Two of these hold the foot of the air cylinder that lifts a floor machine's working head. They stand on a steel base plate, 108 mm across the machine and 100 mm along it, one on each side of the cylinder's rear eye. The eye is 25 mm wide with a 25 mm radius, and turns on a 20 mm pin whose axis lies 32 mm above the plate, over its middle.

The cylinder pushes down with up to 6.3 kN and pulls up with 1.5 kN, shared by the pair. It swings from 7 degrees forward to 11 degrees rearward of upright. Its square end cap, 112 mm wide, begins 41 mm from the pin's axis and must clear the ribs throughout. The pin must run true through both. Dusty, indoors. We need 10 a year.

Each rib takes half of 6.3 kN, so a 10 mm plate of S235 sees 3,150 / (20 × 10) = 16 MPa under the pin. That is low, and the plate welds straight to the steel base. It is laser-cut.

The foot is 84 mm long, inside the base's 100, which leaves room for weld at both ends. From there the rib tapers to 44 mm at the top, where the corners are rounded to 18. The top stands 26 mm above the pin's axis: 16 mm of metal over the hole for the upward pull, and still clear of the end cap, which at full swing comes down to about 37 mm above the pin over the rib's corner.

The hole is reamed to 20.03, with a lead-in. I ream both ribs in line after welding, because the weld's heat would pull two finished holes out of line.

The part in build123d (millimetres):

```python
"""Cylinder rib, drawn where it stands in the machine: z = 0 is the floor, y = 0 the middle axle, and the front lies toward -y.
The base plate's top is at z = 130 and its middle at y = -512; the pin's axis is at y = -512, z = 162. x runs through the rib's thickness, from one face."""

from build123d import *

X = Vector(1, 0, 0)
Z = Vector(0, 0, 1)
CUT = Mode.SUBTRACT
COARSE = {3: 0.5, 4: 0.7, 5: 0.8, 6: 1, 8: 1.25, 10: 1.5, 12: 1.75, 16: 2, 20: 2.5}
TUB_T = 6
FLOOR_Z = 114
FIT = 0.03
PIN_D = 20
RAM_FOOT = (-512, 162)
LUG_T = 10
DRILLED = []  # the holes of the piece being built that are drilled, not cut with its outline


def at(point, way=Z, x_dir=None):
    """The place at a point whose z axis runs along way."""
    return Plane(Vector(point), x_dir=x_dir, z_dir=way).location


def drilled(points, way, d, depth, blind=False, tap=False, pitch=None, ream=False, sink=0):
    """Holes from points along way. A blind thread is drilled four pitches deeper, and ends in the drill's point; a reamed hole has a lead-in."""
    pitch, sink = (pitch or COARSE[d]) if tap else 0, round(d) + 1.5 if ream else sink
    core = round((d - pitch) * 10 + 0.01) / 10 if tap else d
    full = depth + 4 * pitch * blind
    line = [(0, 0), (sink / 2, 0), (d / 2, (sink - d) / 2)] if sink else [(0, 0), (d / 2, 0)]
    line += [(d / 2, depth)] + ([(core / 2, depth), (core / 2, full)] if tap and blind else []) + [(0, full + 0.3 * core * blind)]
    with BuildSketch(Plane.XZ, mode=Mode.PRIVATE) as half:
        Polygon(*line, align=None)
    tool = revolve(half.sketch, Axis.Z, mode=Mode.PRIVATE)
    with Locations(*(at(p, way) for p in points)):
        add(tool, mode=CUT)
    DRILLED.extend(dict(at=Vector(p), way=Vector(way), d=d, core=core, depth=depth, full=full, blind=blind, pitch=pitch, ream=ream, sink=sink) for p in points)


TUB_FLOOR = FLOOR_Z + TUB_T

(y, z), foot = RAM_FOOT, TUB_FLOOR + LUG_T
with BuildPart() as rib:
    with BuildSketch(Plane.YZ) as outline:
        Polygon((y - 42, foot), (y + 42, foot), (y + 22, z + 26), (y - 22, z + 26), align=None)
        fillet(outline.vertices().group_by(Axis.Y)[-1], 18)
    extrude(amount=LUG_T)
    drilled([(0, y, z)], X, PIN_D + FIT, LUG_T, ream=True)

result = rib.part
```
